When a robot loses power, a spring lifts a pin into the path of a spoked wheel on the motor and stops it. Design the pin.

Heights are from the wheel's underside, along the pin's axis.

- The wheel is 1.52 mm thick. Its spokes have hollow flanks of 4.5 mm radius where they strike.
- The pin slides in a 6 mm bore, whose mouth is 4.8 to 5.8 mm below the wheel.
- The bore's floor is 28 mm below the wheel. A spring of 4.5 mm diameter stands on it and needs at least 5 mm of length.
- With power on, a 2 mm solenoid rod pushes the pin down until it is 1 mm clear of the wheel. The stroke is 3.5 mm.
- The spring gives under 1 N, so the pin must never stick.
- A strike puts up to 1.5 kN sideways on the pin.
- 9,000 a year.

The strike sizes the pin. It lands up to 6.6 mm above the bore's mouth, so the shank bends with 1,500 × 6.6 = 9,900 N mm, or about 490 MPa at 5.92 mm diameter. Hardened 42CrMo4 at 48 HRC carries that with a wide margin and resists dents.

The head is 9 mm across, to fit the spokes' hollow flanks, so contact spreads over a surface. It is 3 mm high: raised, it stands 2.5 mm above the wheel's underside and covers the full 1.52 mm. A 0.5 mm radius under the head relieves the corner.

The shank is 18 mm long. About 13 mm stays guided when the pin is up, and 6 mm is left for the spring when it is down. The 0.08 mm of play lets air escape from below, since a close fit would trap it against a spring this weak.

The pin is turned, hardened, then ground on the shank.

The model, in CadQuery:

```python
"""Brake pin. Guided by its bore alone: the solenoid's rod only pushes on its head.

z = 0 is the underside of the head, 4 mm below the wheel's underside with the power on.
"""

import cadquery as cq

EDGE = 0.3
SHOULDER_FILLET = 0.5
PIN_D = 6
PIN_SHANK = 18
PIN_HEAD_D = 9
PIN_HEAD = 3
PIN_PLAY = 0.04  # lets the air under the pin pass

shank = cq.Workplane("XY").circle(PIN_D / 2 - PIN_PLAY).extrude(-PIN_SHANK)
head = cq.Workplane("XY").circle(PIN_HEAD_D / 2).extrude(PIN_HEAD)

pin = shank.union(head)
# the inside corner of the shoulder: the upper of the shank's two circles
pin = pin.edges("%CIRCLE").edges(cq.selectors.RadiusNthSelector(0)).edges(">Z").fillet(SHOULDER_FILLET)
pin = pin.faces("<Z or >Z").edges().chamfer(EDGE)

result = pin
```
